8,000 times a year we close a 2 mm hinge pin in a robot hand, twenty to a hand, and need the piece that keeps it from working out.

The pin's 1.97 mm shank ends in a shoulder 0.25 mm inside the link's 2.0 mm hole. A 0.2 mm bevel leaves the shoulder's flat 1.57 mm across. From the shoulder follow a 1.04 mm neck, 0.3 mm long, and 0.8 mm of M1.2 × 0.25 thread. The link has a round seat of 3.6 mm at the hole's mouth. In the tightest joint another link sweeps past 1.45 mm above the seat's floor.

The pin is already pressed in at its other end, so the piece bears only knocks and vibration. It must not clamp the link, whose thin walls would bend. A user has to remove it with a hand tool from outside. Dry indoor use.

No tool fits round the piece in a 3.6 mm seat, so it must be driven from its face. I make a round nut, 3.5 mm across and 1.2 mm high, with a slot 0.5 mm wide and 0.35 mm deep.

A spigot, 1.9 mm across and 0.3 mm long, enters the hole and stops on the pin's shoulder. The head then stays 0.05 mm off the seat and can't squeeze the walls. The spigot is opened to 1.3 mm inside, so it passes over the neck and the thread's run-out. In the tightest joint, 0.2 mm remains to the passing link.

The pin's 0.8 mm of thread ends 0.05 mm under the slot, so a driver doesn't touch it. Vibration could still turn the nut off, so the thread is set with a trace of medium thread-locker, which a screwdriver can break.

With next to no load, 304 stainless is strong enough. A 0.95 mm tapping hole through 1.2 mm of it is too slender to pierce, and headed blanks would have to be drilled and tapped one by one. So at 8,000 a year the nut is turned from bar on an automatic lathe, which also drills, taps and slots it.

The part in FreeCAD (millimetres):

```python
"""Pin nut."""

import FreeCAD as App
import Part
from FreeCAD import Vector

PIN_THREAD = 1.2
NUT_SPIGOT_D, NUT_SPIGOT_L = 1.9, 0.3  # seats on the pin's shoulder and covers the thread's run-out
PIN_HEAD_D = 3.5
PIN_NUT_H = 1.2
PIN_SLOT_W, PIN_SLOT_DEPTH = 0.5, 0.35


def turn(*points):
    """Revolves a half section (r, z) about the z axis."""
    corners = [Vector(r, 0, z) for r, z in points]
    section = Part.Face(Part.makePolygon(corners + corners[:1]))
    return section.revolve(Vector(0, 0, 0), Vector(0, 0, 1), 360)


def driver_slot(top):
    length = PIN_HEAD_D + 2
    corner = Vector(-length / 2, -PIN_SLOT_W / 2, top - PIN_SLOT_DEPTH)
    return Part.makeBox(length, PIN_SLOT_W, PIN_SLOT_DEPTH + 1, corner)


head = PIN_HEAD_D / 2
hole = PIN_THREAD / 2
bore = (PIN_THREAD + 0.1) / 2
nut = turn(
    (bore, -NUT_SPIGOT_L),
    (NUT_SPIGOT_D / 2, -NUT_SPIGOT_L),
    (NUT_SPIGOT_D / 2, 0),
    (head, 0),
    (head, PIN_NUT_H - 0.3),
    (head - 0.3, PIN_NUT_H),
    (hole, PIN_NUT_H),
    (hole, 0),
    (bore, 0),
)
nut = nut.cut(driver_slot(PIN_NUT_H))

result = nut
Part.show(result)
```
